This part closes a 38.1 mm bored port in an ultra-high vacuum chamber and carries ten insulated wire seals; they are silver brazed to it first, then its edge is welded to the port from the vacuum side. The seals' sleeves stand on a flat face 12.7 mm outward from the weld edge, each with a 5.6 mm shoulder, a neck 3.93 mm across and 3.2 mm long pointing into the chamber, and a 0.2 mm radius between the two; seen from the air side, their centres lie at (±11.3, ±3.95), (±3.95, ±11.3), (3.42, 1.98) and (-3.42, -1.98) mm from the port's axis. It must hold one atmosphere against 1e-10 mbar, survive 450 °C bakes, keep weld heat from silver that melts at 962 °C and weigh 54 g at most, at 1,000 a year.

A solid plug would fill the port, but at about 1,010 mm² x 12.7 mm x 0.008 g/mm³ it weighs 103 g, nearly twice the allowance. I make a cup, open to the vacuum, which weighs about 33 g. Its 0.8 mm wall puts 9.5 mm of thin steel between the weld and the floor, to slow the heat.

Stainless 304 welds well and stands the bake, but silver does not reliably wet it bare, and the seals could leak. So before brazing, the holes and the air face are electroplated with nickel about 0.005 mm thick, over a Wood's nickel strike that makes it hold on stainless, with the weld edge masked to stay bare. The cup is turned from bar, 38.02 mm across, which leaves 0.04 mm a side in the port. A 0.5 mm radius in the bore's corner suits a round-nosed tool.

The floor is 3.2 mm thick, as long as the sleeve necks. One atmosphere bends it at only about 1.24 x 0.101 x (18.2/3.2)² = 4 MPa before the holes are counted.

Ten holes reamed to 4.0 mm leave a braze gap of 0.035 mm a side, or 0.03 mm once they are plated. Without their 0.2 mm air-side chamfers, the radius under each shoulder would hold the sleeve off its seat.

The part in OpenSCAD (millimetres):

```openscad
// Weld adapter, drawn before plating.
// Holes and air face: nickel 0.005 thick, before brazing; weld edge bare.

$fn = 96;
eps = 0.01;

cup_d = 38.02;
cup_l = 12.7;
cup_wall = 0.8;
cup_floor = 3.2;
cup_corner_r = 0.5;
cup_chamfer = 0.3;
rim_break = 0.1;
seat_d = 4.0;  // as reamed; 3.99 once plated
seat_chamfer = 0.2;
pair_r = 11.3;
outer_angles = [0, 90, 180, 270];
middle_angle = 120;
blade_pitch = 7.9;
pole_y = [-blade_pitch / 2, blade_pitch / 2];

// Cup, open at the bottom, with its floor on top
module cup() {
    r = cup_d / 2;
    bore_r = r - cup_wall;
    bore_l = cup_l - cup_floor;
    rotate_extrude($fn = 192)
        polygon(concat(
            [
                [0, bore_l],
                [0, cup_l],
                [r - cup_chamfer, cup_l],
                [r, cup_l - cup_chamfer],
                [r, rim_break],
                [r - rim_break, 0],
                [bore_r + rim_break, 0],
                [bore_r, rim_break]
            ],
            [for (a = [0 : 7.5 : 90])
                [bore_r - cup_corner_r + cup_corner_r * cos(a),
                 bore_l - cup_corner_r + cup_corner_r * sin(a)]]
        ));
}

// Hole through the floor, chamfered at both ends
module seat() {
    r = seat_d / 2;
    wide_r = r + seat_chamfer + eps;
    low = cup_l - cup_floor;
    rotate_extrude()
        polygon([
            [0, low - eps],
            [wide_r, low - eps],
            [r, low + seat_chamfer],
            [r, cup_l - seat_chamfer],
            [wide_r, cup_l + eps],
            [0, cup_l + eps]
        ]);
}

module seat_pair() {
    for (y = pole_y)
        translate([0, y, 0])
            seat();
}

difference() {
    cup();
    rotate([0, 0, middle_angle])
        seat_pair();
    for (angle = outer_angles)
        rotate([0, 0, angle])
            translate([-pair_r, 0, 0])
                seat_pair();
}
```
